On the left leg of a walking aid, this piece joins a metal lever outside the shank to a shell round the calf, and carries 133 N from the calf, 93 mm inboard, which twists it with 12.4 N m. Measured down from the knee along the lever, which is 15 mm wide, 9 mm thick and ends at 178 mm, M4 holes lie on its centreline at 97, 135 and 170 mm; the shell's flat outer side stands 38 mm inboard of the lever's inner face at 85 mm and 43 mm at 178 mm, with M4 holes in pairs at 102 and 165 mm, 5 mm ahead of and 15 mm behind the centreline. The shell then curves round the back of the calf, where the load bears, with one more M4 hole 39 mm behind the centreline at 149 mm; straps cover it there except between 134 and 163 mm, and five brackets are needed a year.

The bracket has to fill a tapering gap and follow a curved shell, so it is printed in PETG, which costs no extra work for the shape.

It is 93 mm high. The lever sinks 6 mm into a slot with 0.2 mm of play a side, so the flanks would meet it only after a turn of 4°, and the screws take the twist. The three share 12.4 N m over the 7.5 mm to the lever's edge: 550 N each, or 4.4 MPa of shear round an insert 5 mm across and 8 mm long, which printed PETG bears. Behind the slot 10.5 mm of plastic holds threaded inserts in 9 mm deep holes.

The inner side is cut to the shell's own surface, so the shell rests on a saddle and not just on its screws. A 23 mm high rib runs on round the back between the straps and supports the shell where the calf pushes.

The middle is hollow to save mass, open below and closed by a 3 mm roof. It prints roof down, with support under the rib, which starts 52 mm above the bed and juts out 28 mm.

The model, in build123d:

```python
"""Left calf bracket. The origin lies on the knee's axis: x outward, y backward, z up along the lever, whose centreline is at y = -9 and inner face at x = -3."""

import math
from collections import namedtuple
from functools import cache
from build123d import *

KNEE, LEAN = (195, 9, 470), 2
BAR_W = 15
BAR_T = 6
BAR_Y = -9
BRACKET_SCREWS = [(BAR_Y, -97), (BAR_Y, -135), (BAR_Y, -170)]
Form = namedtuple("Form", "place height facets")
THIGH = Form(Pos(92, 0, 585), 195, ((0, 75.5, 82.3, 22), (35, 74, 79.6, 22), (95, 55, 82, 34), (135, 68, 86, 48), (180, 74, 88, 50), (225, 69, 86, 52), (275, 68, 85, 40), (325, 74, 79.6, 22)))
CALF = Form(Pos(97, 5, 247), 147, ((0, 42, 55, 18), (50, 45, 55, 30), (110, 43.5, 47.5, 30), (145, 45, 52, 24), (185, 45.4, 53.5, 32), (225, 45, 54, 34), (265, 47, 56, 22), (310, 44, 55, 18)))
CALF_SCREWS = [(s, z) for s in (-10, 10) for z in (60, 122)]
CALF_BRACKET_Z, CALF_BRACKET_WALL, CALF_SADDLE = (-178, -85), 9, [(-20, 5, 20), (-42, 21, 6), (-60, 21)]
CALF_RIB_Z, CALF_RIB = (65, 88), [(84, 5), (59, 38, 40), (36, 53, 30), (16, 53, 3), (16, 20), (40, 5)]
OUT = (1, 0, 0)
UP = (0, 0, 1)
BELOW = (Align.CENTER, Align.CENTER, Align.MAX)
LEG = Pos(*KNEE) * Rot(0, LEAN, 0)
BAR_EDGES = (BAR_Y - BAR_W / 2, BAR_Y + BAR_W / 2)


def at(point, way):
    return Location(Plane(point, z_dir=way))


def spot(place, *point):
    return (place * Pos(*point)).position


def heading(place, way):
    return spot(place, *way) - place.position


def on_x(x, spots):
    return [(x, y, z) for y, z in spots]


def reach(form, row, z):
    return row[1] + (row[2] - row[1]) * z / form.height


def ridge(form, k, z, lift=0):
    """Where facet k would meet the next one, before the corner is rounded."""
    a, b = form.facets[k], form.facets[(k + 1) % len(form.facets)]
    p, q, u, v = math.radians(a[0]), math.radians(b[0]), reach(form, a, z) + lift, reach(form, b, z) + lift
    return Vector((u * math.sin(q) - v * math.sin(p)) / math.sin(q - p), (v * math.cos(p) - u * math.cos(q)) / math.sin(q - p), z)


def facet(form, azimuth, z, lift=0):
    """The plane in the middle of a facet at height z: x along the girth, y up the slope, z outward."""
    k = [row[0] for row in form.facets].index(azimuth)
    before, row, after = (form.facets[(k + i) % len(form.facets)] for i in (-1, 0, 1))
    along = Vector(0, 1, 0).rotate(Axis.Z, azimuth)
    normal = Vector(1, 0, (row[1] - row[2]) / form.height).normalized().rotate(Axis.Z, azimuth)
    lost = [a[3] * math.tan(math.radians((b[0] - a[0]) % 360 / 2)) for a, b in ((before, row), (row, after))]
    middle = (ridge(form, k - 1, z) + ridge(form, k, z) + along * (lost[0] - lost[1])) / 2
    return Plane(middle + Vector(normal.X, normal.Y) * (lift / (1 - normal.Z ** 2)), x_dir=along, z_dir=normal)


def on_form(form, azimuth, z, lift=0):
    return form.place * facet(form, azimuth, z, lift).location


SHELL_SCREWS = [p * Rot(180, 0, 0) for p in (*(on_form(CALF, 0, z) * Pos(s, 0, 0) for s, z in CALF_SCREWS), on_form(CALF, 50, sum(CALF_RIB_Z) / 2) * Pos(-4, 0, 0))]


def block(xs, ys, zs, mode=Mode.ADD):
    with Locations((sum(xs) / 2, sum(ys) / 2, sum(zs) / 2)):
        Box(*(abs(b - a) for a, b in (xs, ys, zs)), mode=mode)


def drill(points, way, d, depth):
    with Locations(*(at(p, way) for p in points)):
        Cylinder(d / 2, depth, align=BELOW, mode=Mode.SUBTRACT)


def outline(plane, points):
    """A polygon of (u, v) corners, or (u, v, radius) where they are rounded."""
    with BuildSketch(plane) as sketch:
        Polygon(*(p[:2] for p in points), align=None)
        for p in points:
            if len(p) > 2:
                fillet(sketch.vertices().sort_by_distance(p[:2])[0], p[2])
    return sketch.sketch


@cache
def make_left_calf_bracket():
    """A hollow stand-off from the shank lever to the calf shell. Its saddle and a rib between the straps back the shell's rear wing, on which the calf bears."""
    (z0, z1), wall, calf = CALF_BRACKET_Z, CALF_BRACKET_WALL, LEG.inverse() * CALF.place
    room = -BAR_T / 2 - wall - 1.5
    with BuildPart() as bracket:
        extrude(outline(Plane.XY.offset(z0), [(BAR_T / 2, -21, 2), (BAR_T / 2, 3, 2), *CALF_SADDLE, (CALF_SADDLE[-1][0], -21)]), z1 - z0)
        extrude(outline(Plane(calf).offset(CALF_RIB_Z[0]), CALF_RIB), CALF_RIB_Z[1] - CALF_RIB_Z[0])
        add(calf * limb(CALF, 0), mode=Mode.SUBTRACT)
        extrude(outline(Plane.XY.offset(z0), [(room, -17, 3), (room, 0, 3), (-22, 1.5, 10), (-30, 7, 2), (-30, -17, 3)]), z1 - z0 - 3, mode=Mode.SUBTRACT)
        block((-BAR_T / 2, BAR_T), (BAR_EDGES[0] - 0.2, BAR_EDGES[1] + 0.2), (z0, z1), Mode.SUBTRACT)
        drill(on_x(-BAR_T / 2, BRACKET_SCREWS), OUT, 5, wall)
        for place in SHELL_SCREWS:
            drill([(LEG.inverse() * place).position], heading(LEG.inverse() * place, UP), 5, wall)
    return bracket.part


@cache
def limb(form, lift, stepped=(), step=0):
    """The limb's form, grown by lift, and by a step more on some facets: tapered facets joined by rounds, so that what lies on it can be cut flat."""
    steps = [step * (row[0] in stepped) for row in form.facets]
    with BuildPart() as body:
        block((-200, 200), (-200, 200), (-10, form.height + (94 if form is THIGH else 6)))
        for row, more in zip(form.facets, steps):
            split(bisect_by=facet(form, row[0], 0, lift + more), keep=Keep.BOTTOM)
        for k, row in enumerate(form.facets):
            more = min(steps[k], steps[(k + 1) % len(steps)], key=abs)
            fillet(body.edges().sort_by_distance(ridge(form, k, form.height / 2, lift + more))[0], row[3] + lift + more)
    return body.part


result = make_left_calf_bracket()
```
